- One bracket holds a camera, a depth camera and a flash board behind a window in a robot's side.
- Datum: midway between two uprights, on their outer faces; x along the robot, y up, z out to the window.
- Uprights: 40 mm profiles at x ±70, with 8 mm slots for M6 nuts. A 3 mm pin stands 3 mm out of each, at x ±77.5, y 12. Their spacing may vary by 1 mm.
- Window's inner face: z 105. Both cameras must end at z 102, for a foam seal.
- Camera: body 40 × 40 × 36, lens 30 mm across and 50 long, at y 55. Two M3 threads beside the lens, at (16, 71) and (−16, 39).
- Depth camera: 90 tall, 25 wide, 25 deep, at y −50; two M3 in its back, 45 apart.
- Flash board: back at z 77, fixed at (27, 24) and (−27, 86).
- Each camera and the board has a lead to the rear.
- Together they weigh about 0.3 kg. 180 a year.

The lens decides the depth. It ends at z 102 and is 50 mm long, so the camera's front belongs at z 52. A hat section in 2 mm aluminium puts the back of its raised face exactly there. The camera goes on from behind and looks through a 31 mm hole, with its body inside the hat and clear of the uprights.

At 0.3 kg the load is small. The four folds make the sheet stiff enough to keep the cameras pointed. The bracket is 200 mm tall, so the depth camera fits below the flash board. The depth camera stands on 23 mm spacers, and the board on 25 mm pressed-in standoffs.

The feet take one M6 screw each. One pin has a round 3.1 mm hole; the other has a slot 5.1 mm long, which takes up the uprights' spacing. So a replaced bracket returns to its place. The screw in the slotted foot has a slot too, 6.6 mm wide and 8.6 mm long, along x, which gives it 1.3 mm each way. A round 6.6 mm hole would give it only 0.3 mm, 0.7 mm short of the 1 mm that the spacing may vary. Two 13 mm holes with grommets pass the leads of depth camera and board. Black powder coat keeps stray flash light down. At about 0.07 mm on each wall it would close the pins' hole and slot from 3.1 to 2.96 mm, too tight for a 3 mm pin, so both are plugged for the coat.

The part in build123d (millimetres):

```python
"""Sensor bracket."""

import math
from functools import cache
from build123d import *

SIDES = (1, -1)  # toward +x, toward -x
DOWN = (Align.CENTER, Align.CENTER, Align.MAX)
CLEAR = {3: 3.4, 4: 4.5, 5: 5.5, 6: 6.6, 8: 9, 10: 11}  # clearance holes, ISO 273 medium
CLINCH = {3: (4.2, 6.3, 1.5), 4: (5.4, 7.9, 2), 5: (6.4, 8.7, 2), 6: (8.7, 11, 4), 8: (10.5, 12.7, 5.5)}  # hole, body, height
DEPTH_SCREW_PITCH = 45
LEAD_HOLE = 13
PROFILE = 40
UPRIGHT_Y = 70
UPRIGHT_OUT = UPRIGHT_Y + PROFILE / 2
BRACKET_T = 2
PIN_SLIP = 3.1  # hole and slot are plugged for the powder coat
PIN_OFF = 7.5
BRACKET_PIN_Y = 12
SENSOR_H, SENSOR_RISE = 200, 52
LENS_Y = 55
LENS_D = 30
DEPTH_Y = -50
CAMERA_SCREWS = [(s * 16, LENS_Y + s * 16) for s in SIDES]
LIGHT_POSTS = [(s * 27, -s * 31) for s in SIDES]
LIGHT_PLUG = (10, -31)


def rounded_path(points, radii):
    """A line through the points with its corners rounded, each by its own radius."""
    points, edges = [Vector(p) for p in points], []
    last = points[0]
    for before, corner, after, r in zip(points, points[1:], points[2:], radii):
        a, b = (before - corner).normalized(), (after - corner).normalized()
        half = math.radians(a.get_angle(b)) / 2
        start, end = corner + a * (r / math.tan(half)), corner + b * (r / math.tan(half))
        edges += [Edge.make_line(last, start), Edge.make_three_point_arc(start, corner + (a + b).normalized() * (r / math.sin(half) - r), end)]
        last = end
    return Wire([*edges, Edge.make_line(last, points[-1])])


def shifted(points, radii, by):
    """The corners and radii of that line, moved to its left."""
    points = [Vector(p) for p in points]
    ways = [(b - a).normalized() for a, b in zip(points, points[1:])]
    lefts = [Vector(-w.Y, w.X) for w in ways]
    moves = [lefts[0], *((a + b) / (1 + a.dot(b)) for a, b in zip(lefts, lefts[1:])), lefts[-1]]
    return [p + m * by for p, m in zip(points, moves)], [r - by * math.copysign(1, a.cross(b).Z) for r, a, b in zip(radii, ways, ways[1:])]


def strip(points, radii, t, gap=0):
    """The section of a bent sheet that lies to the left of that line (to its right if t is negative)."""
    near, far = (rounded_path(*shifted(points, radii, d)) for d in (gap, gap + t))
    face = Face(Wire([*near.edges(), Edge.make_line(near @ 1, far @ 1), *far.edges(), Edge.make_line(far @ 0, near @ 0)]))
    return face if face.normal_at().Z > 0 else -face


def folded(points, t, r=None):
    """The same for sheet metal, with one inside radius at all bends."""
    ways = [Vector(b) - Vector(a) for a, b in zip(points, points[1:])]
    return strip(points, [(r or abs(t)) + abs(t) * (a.cross(b).Z * t > 0) for a, b in zip(ways, ways[1:])], t)


def drill(places, d, depth, above=0):
    """Plain holes, down each place's z."""
    with Locations(*[p * Pos(0, 0, above) for p in places]):
        Cylinder(d / 2, depth + above, align=DOWN, mode=Mode.SUBTRACT)


def hat(half, inner, rise, t=BRACKET_T):
    return folded([(-half, 0), (-inner, 0), (-inner, rise), (inner, rise), (inner, 0), (half, 0)], t)


BRACKET_PINS = [Pos(s * (UPRIGHT_Y + PIN_OFF), BRACKET_PIN_Y) for s in SIDES]


@cache
def make_sensor_bracket():
    """Bridges the uprights behind a window, and holds a camera, a depth camera and a light."""
    top = lambda points: [Pos(x, y, SENSOR_RISE + BRACKET_T) for x, y in points]
    with BuildPart() as bracket:
        with BuildSketch(Plane.XZ):
            add(hat(UPRIGHT_OUT - 4, 40, SENSOR_RISE))
        extrude(amount=SENSOR_H / 2, both=True)
        drill([Pos(UPRIGHT_Y, 0, BRACKET_T)], CLEAR[6], BRACKET_T)
        drill(BRACKET_PINS[:1], PIN_SLIP, 0, BRACKET_T)
        for place, wide in ((BRACKET_PINS[1], PIN_SLIP), (Pos(-UPRIGHT_Y, 0), CLEAR[6])):  # slots for the other upright's pin and screw
            with BuildSketch(Plane(place)):
                SlotOverall(wide + 2, wide)
            extrude(amount=BRACKET_T, mode=Mode.SUBTRACT)
        drill(top([(0, LENS_Y)]), LENS_D + 1, BRACKET_T)
        drill(top([*CAMERA_SCREWS, *[(0, DEPTH_Y + s * DEPTH_SCREW_PITCH / 2) for s in SIDES]]), CLEAR[3], BRACKET_T)
        drill(top([(x, LENS_Y + y) for x, y in LIGHT_POSTS]), CLINCH[3][0], BRACKET_T)
        drill(top([(0, DEPTH_Y), (LIGHT_PLUG[0], LENS_Y + LIGHT_PLUG[1])]), LEAD_HOLE, BRACKET_T)
    return bracket.part


result = make_sensor_bracket()
```
